We need the upright pin on which a small caster swivels, endlessly and dry. Zero is the underside of the fork's web, with heights upward.

The fork has a 3.95 mm bore up to 4.3 mm, and the pin must stay fast in it. From 4.3 to 9.3 mm the pin turns in a plastic bore of the chassis, 4.15 mm at its narrowest. Above that, a standard E-clip, 0.6 mm thick for a 3.2 mm groove, keeps the caster from dropping out; leave it a little play. The pin goes in from below.

Under the web runs a roller of 8 mm radius, its axis 8.7 mm down and 5.7 mm to one side. It can push up with 50 N when somebody leans on the robot. Bedrooms are dry, but the part must not rust in storage. Yearly need: 50,000.

It is a small steel part with a head, wanted in tens of thousands, so it is cold headed from wire, with the groove rolled afterwards. Turning would cut away half of the bar along the shank. Zinc plating keeps off rust.

The shank is 4.0 mm thick: 0.05 mm of press in the fork and 0.15 mm of play in the chassis. If it took the roller's whole moment, 50 N x 5.7 mm = 285 N mm, it would see 45 MPa, which is little for steel.

The head is 5.8 mm wide and stops the pin against the web. It is only 0.8 mm thick, because the roller passes about 0.5 mm from its edge.

The groove is 0.65 mm wide and starts at 9.6 mm, so the clip has 0.3 mm of play over the chassis. The pin ends at 11.5 mm, which leaves 1.25 mm of steel beyond the groove, with a chamfer to enter the bores.

The part in CadQuery (millimetres):

```python
"""Caster stem."""

import cadquery as cq

FORK_UNDER = 16.7
STEM_D = 4
TOWER_TOP = 26
STEM_TOP = 28.2
STEM_HEAD_D = 5.8
STEM_HEAD_T = 0.8
CLIP_GROOVE = 3.2
CLIP_T = 0.6
CLIP_Z = TOWER_TOP + 0.3


def turned(points):
    """Revolves a profile of straight lines."""
    return cq.Workplane("XZ").polyline(points).close().revolve(360, (0, 0, 0), (0, 1, 0))


def stem_outline():
    """Profile of the caster's stem before its groove is rolled, from under its head."""
    long, shank = STEM_TOP - FORK_UNDER, STEM_D / 2
    return [(0, -STEM_HEAD_T), (STEM_HEAD_D / 2 - 0.3, -STEM_HEAD_T), (STEM_HEAD_D / 2, 0.3 - STEM_HEAD_T), (STEM_HEAD_D / 2, 0), (shank, 0),
            (shank, long - 0.4), (shank - 0.4, long), (0, long)]


groove = CLIP_Z - FORK_UNDER
stem = turned(stem_outline()).cut(
    turned([(CLIP_GROOVE / 2, groove), (STEM_D, groove), (STEM_D, groove + CLIP_T + 0.05), (CLIP_GROOVE / 2, groove + CLIP_T + 0.05)])
)

result = stem
```
